We need the rails that hold down a sliding stop dog in a robot's cast iron base, one on each side. Measure from the pocket's floor, its centreline and the dog's mid-position.

The pocket is 71 mm wide. The dog's foot is 70 wide, 104 long and 56.5 high, with a nose 46 wide rising from it. A milled ledge runs along each side of the pocket, 57 above the floor, from 35.5 to 64 mm off the centreline. Stay within 74 mm of the centreline and 90 mm of mid-length. A finger sweeps over at 98 mm. The robot's axis is 185 mm off; beyond 254 mm from it, a ring turns 80 mm up, and beyond 268 mm the screw heads under that ring turn 72 mm up.

The dog slides 58 mm each way, and up to 45 further in a crash. It then tips and lifts each rail with about 55 kN. We build 200 a year.

The rail has to reach over the dog's foot without touching its nose. A flat plate 42 mm wide does this: it runs from 24 to 66 mm off the centreline, so it covers 11 mm of foot and clears the nose by 1 mm. The ledge leaves 0.5 mm above the foot for sliding.

Four M16 screws sit 2 mm off the plate's middle, which puts them 47 mm off the centreline. The lift acts about 17.5 mm inside them: 55 kN × 17.5 = 960 Nm. Across the holes, 100 mm of the 170 mm length remains at 20 mm thickness, so bending is about 144 MPa. If only half the length carries, it is 290.

The end of a crash is worse. The dog has then slid 103 mm, and only the last 34 mm of the rail still lies over its foot. Spread at 45° up to the screws, the lift is carried by 51.5 mm less one hole, so 34 mm: about 425 MPa. S355 yields at 345 in this thickness, and the rail's end would bend. The steel is therefore S690QL, which yields at 690.

The rail also pries on the ledge's outer edge, 17 mm beyond the screws, and pulls on them with 55 × 34.5 / 17 = 112 kN. The middle of those last 34 mm lies 68 mm from mid-length, beyond the end screw at 60, so that screw takes more than all of it: 112 × 48 / 40 = 134 kN. An M16 of class 12.9 has a proof load of 152 kN. An M12 in the middle of the ledge, at 50 mm, would take 55 × 34.5 / 14 × 48 / 40 = 163 kN, or 105 if only the foot's rear edge bears, at 51 mm; it breaks at 103. M16 screws can't sit at 50 mm, as their heads would touch the ring.

A thread in the ledge itself would leave only 3.5 mm of iron beside the pocket, which the screw could burst. The base's designer is therefore asked for four holes under each rail, 17.5 mm wide down to the pocket's floor and threaded M16 through the 25 mm of iron below it. Screws M16 × 100 reach 23 mm into that thread. The end screw shears it with 134 kN / (0.875 × π × 16 × 23) = 132 MPa, and grey iron bears over 200.

The plate's top, at 77 mm, passes under the ring. Its rounded corners reach 263 mm from the robot's axis, 5 mm short of the heads under the ring. The rail's own screw heads, at 93, stay 2 mm inside the ring and 5 mm under the finger. A plain outline with four holes is laser-cut and drilled in a jig.

The part in FreeCAD (millimetres):

```python
"""A1 stop keeper. The origin is the middle of its underside, which lies on the ledge:
57 mm above the pocket's floor and 45 mm off its centreline. +X points away from the centreline."""

import FreeCAD as App
import Part
from FreeCAD import Vector

CLEAR = {16: 17.5}
DOG_KEEPER = (42, 170, 20)  # of S690QL
KEEPER_SCREWS = [(2, y) for y in (-60, -20, 20, 60)]  # M16 x 100, class 12.9

length, width, thick = DOG_KEEPER
radius = 8

plate = Part.makeBox(length, width, thick, Vector(-length / 2, -width / 2, 0))
plate = plate.makeFillet(radius, [e for e in plate.Edges if e.BoundBox.ZLength > thick / 2])

# keeper screws
holes = [Part.makeCylinder(CLEAR[16] / 2, thick + 2, Vector(x, y, -1)) for x, y in KEEPER_SCREWS]

result = plate.cut(holes)
Part.show(result)
```
